A gantry is driven along by a round-toothed belt, 10 mm pitch and 50 mm wide, that must move 250 mm for each turn of this wheel and pulls with up to 1460 N, reversing, at 97 rpm. The wheel sits on a 25.012 mm steel shaft over a length of 56.5 mm, driven by a key 8 x 7 x 50 mm that stands 3 mm out of the shaft, and carries a 2 mm thick steel guide ring with a 35 mm hole, chamfered 0.5 mm on its outer side, at each end, which must not come loose. The drive is lifted by one fitter, so mass counts; 400 wheels are needed each year.

250 mm a turn at 10 mm pitch is 25 teeth. The belt's pitch circle is 79.6 mm, and the wheel is 77.7 mm outside. Its grooves are round, of 5.1 mm radius and 3 mm deep, so a plunging cutter and a boring tool can make them along the axis.

Peak torque is 1460 × 0.0398 = 58 N m. At the key that is 4.6 kN over about 42 x 3 mm, or 37 MPa, which 6061-T6 bears easily. In steel the wheel would weigh 1.0 kg more.

The toothed part is 52.5 mm wide, so the belt has 2.5 mm of side play. At each end a hub 35 mm across and 2 mm long centres a guide ring. Its edge is then rolled outward over the ring, which needs no screws. The bore is 25 mm, a light fit that is drawn on, and the keyway is broached 3.3 mm deep, clear of the key's top.

The model, in CadQuery:

```python
"""Pulley."""

import cadquery as cq

LEAD = 0.5
STUB_D = 25
KEY_W = 8
KEYWAY_DEPTH = 3.3
PULLEY_TEETH, PULLEY_OD, PULLEY_ROOT_D, GROOVE_R = 25, 77.7, 71.6, 5.1  # round grooves, for a round-toothed belt of 10 mm pitch, 50 wide
PULLEY_HUB_D, PULLEY_W = 35, 52.5
RIM_T = 2
STAKE = 0.5
BEAD_D, BEAD_W, BEAD_H, FURROW_W, FURROW_DEPTH = 34, 1.5, 0.4, 1.8, 0.7  # the stake's bead, and the furrow that its roller leaves
TEETH_FROM = RIM_T
PULLEY_L = TEETH_FROM + PULLEY_W + RIM_T
PULLEY = [
    (STUB_D, LEAD), (STUB_D + 2 * LEAD, 0), (PULLEY_HUB_D, 0), (PULLEY_HUB_D, TEETH_FROM),
    (PULLEY_OD, TEETH_FROM), (PULLEY_OD, TEETH_FROM + PULLEY_W), (PULLEY_HUB_D, TEETH_FROM + PULLEY_W), (PULLEY_HUB_D, PULLEY_L),
    (STUB_D + 2, PULLEY_L), (STUB_D, PULLEY_L - 1)]


def turned(corners):
    """A turned piece from its closed section of (diameter, z)."""
    return (
        cq.Workplane("XZ")
        .polyline([(d / 2, z) for d, z in corners])
        .close()
        .revolve(360, (0, 0, 0), (0, 1, 0))
    )


def pulley_blank():
    """The pulley before its hub is staked over the flanges."""
    grooves = (
        cq.Workplane("XY")
        .polarArray(PULLEY_ROOT_D / 2 + GROOVE_R, 180 / PULLEY_TEETH, 360, PULLEY_TEETH)
        .circle(GROOVE_R)
        .extrude(PULLEY_L)
    )
    keyway = cq.Workplane("XY").box(
        STUB_D / 2 + KEYWAY_DEPTH, KEY_W, 4 * PULLEY_L, centered=(False, True, True)
    )
    return turned(PULLEY).cut(grooves).cut(keyway)


pulley = pulley_blank()
for face, out in ((0, -1), (PULLEY_L, 1)):
    rim, top = BEAD_D + 2 * BEAD_W, face + out * BEAD_H
    stake = turned([(PULLEY_HUB_D, face), (PULLEY_HUB_D + 2 * STAKE, face), (PULLEY_HUB_D, face - out * STAKE)])
    bead = turned([(BEAD_D, face), (rim, face), (rim - 2 * BEAD_H, top), (BEAD_D + 2 * BEAD_H, top)])
    furrow = turned([(BEAD_D - 2 * FURROW_W, face), (BEAD_D, face), (BEAD_D - FURROW_W, face - out * FURROW_DEPTH)])
    pulley = pulley.union(stake).union(bead).cut(furrow)

result = pulley
```
